- Keeps a gear wheel and a taper roller bearing apart on a gearbox shaft, and passes thrust between them.
- Datum: the wheel's side face, at 0; the bearing's inner ring starts at 10 mm.
- The shaft is 65.02 mm across here. Its larger wheel seat, 70.09 mm, ends 2 mm inside the wheel.
- The wheel's bore has a chamfer that opens to 73 mm at the face, and a keyway 20 mm wide and 4.9 mm deep.
- The inner ring's face is about 94 mm across; rollers and cage lie beyond it.
- Thrust: up to about 25 kN. All three parts turn together, in oil.
- One per gearbox, so 300 a year.

A plain ring does this job, turned from hollow C45 bar. Its length is the 10 mm gap, and the two faces must be parallel or they would tilt the bearing ring.

The bore is 65.1 mm, so it slides over the shaft with 0.08 mm of play. The outside is 81 mm: larger than the wheel's chamfer, but well inside the bearing ring's face, so it stays clear of the cage.

After its own 0.5 mm chamfers, the ring touches the wheel between 73 and 80 mm. Less the keyway, that is about 770 mm², and 25 kN on it gives 32 N/mm², which C45 carries without hardening. Since the wheel seat stops short of the wheel's face, the ring always bears on the wheel and never on the shaft's step.

The model, in build123d:

```python
"""Second spacer."""

from collections import namedtuple
from build123d import *

Bearing = namedtuple("Bearing", "name bore outside width cup angle rollers")
SECOND_BEARING = Bearing("33213", 65, 120, 41, 32, 14.5, 19)
CONE_Y = 92  # backs of the cones
HUB_Y = 82
SECOND_SEAT = 70


def outline(*corners):
    """A face through (u, v) corners; a third number is that corner's radius."""
    face = Face(Wire.make_polygon([c[:2] for c in corners]))
    for u, v, *radius in corners:
        if radius:
            face = face.fillet_2d(radius[0], face.vertices().sort_by_distance((u, v, 0))[:1])
    return face if face.normal_at().Z > 0 else -face


def spacer_outline(bearing, seat):
    """Between a wheel's hub and the cone beside it"""
    r, rim, z = bearing.bore / 2 + 0.05, seat / 2 + 5.5, CONE_Y - HUB_Y
    return [(r + 0.5, 0), (rim - 0.5, 0), (rim, 0.5), (rim, z - 0.5), (rim - 0.5, z), (r + 0.5, z), (r, z - 0.5), (r, 0.5)]


corners = spacer_outline(SECOND_BEARING, SECOND_SEAT)

result = Solid.revolve(Plane.XZ * outline(*corners), 360, Axis.Z)
```
